- Deck-side half of a hinge for a vacuum lid that opens 38°, about a hundred times an hour. Two per machine, 240 a year.
- Datum: the hinge's axis, level, 22 mm above the deck; x along it from the lug's middle.
- Lid's lug: 20 wide, 13 in radius round the axis, with a flanged bush in each side. Over the flanges it is 26 wide; the flanges are 22 across.
- Hinge pin: 9.96 across, put in from one side and held by a clip.
- Deck: M6 threads at x ±33, straight below the axis.
- Room: 45 along x each way; the lid's back stays 24 from the axis, and the deck ends 26 behind it.
- Load: with the open lid pressed on its buffers at 8 bar, each buffer gives about 251 × 155 / 70 = 556 N. With the cylinder's push, take 650 N a hinge in any direction.

A fork holds the pin on both sides of the lug, so the pin isn't bent like a cantilever. It is milled from 6061 flat bar in one piece. Both ears are reamed 10 H7 in one pass, which keeps the two holes in line.

The gap between the ears is 26.4: the lug's 26 over its flanges and 0.2 of play on each side. The base is 8 thick, so its top lies 14 below the axis and clears the lug's 13 mm radius by 1.

The ears are 10 thick and 12 in radius. Half the load on each gives 325 / (10 × 10) = 3 MPa under the pin. The base works harder. When the lid pulls up, each ear stands 14.8 mm inside its screw: 325 × 14.8 × 6 / (24 × 8²) = 19 MPa, still low.

The base is 84 long, with 6.6 mm holes at ±33. That leaves nearly 5 mm between an M6 cap head and the ear. The block is anodised.

The model, in OpenSCAD:

```openscad
// Hinge block. A fork on the deck; the hinge's axis is x.

$fn = 96;
eps = 0.01;

BOTH = [-1, 1];
CLEAR_M6 = 6.6;  // ISO 273, medium
HINGE_UP = 22;
LUG_W = 20;
HINGE_BUSH = [10, 16, 10, 22, 3];
END_PLAY = 0.2;
EAR_T = 10;
EAR_R = 12;
BLOCK_L = 84;
BASE_T = 8;
BLOCK_SCREW = 33;
EAR_IN = LUG_W / 2 + HINGE_BUSH[4] + END_PLAY;

module ear() {
    rotate([90, 0, 90])
        linear_extrude(EAR_T)
            difference() {
                union() {
                    translate([-EAR_R, -HINGE_UP]) square([2 * EAR_R, HINGE_UP]);
                    circle(EAR_R);
                }
                circle(d = HINGE_BUSH[0]);
            }
}

module base() {
    translate([-BLOCK_L / 2, -EAR_R, -HINGE_UP])
        difference() {
            cube([BLOCK_L, 2 * EAR_R, BASE_T]);
            for (s = BOTH)
                translate([BLOCK_L / 2 + s * BLOCK_SCREW, EAR_R, -eps])
                    cylinder(d = CLEAR_M6, h = BASE_T + 2 * eps);
        }
}

module block() {
    translate([EAR_IN, 0, 0]) ear();
    translate([-EAR_IN - EAR_T, 0, 0]) ear();
    base();
}

block();
```
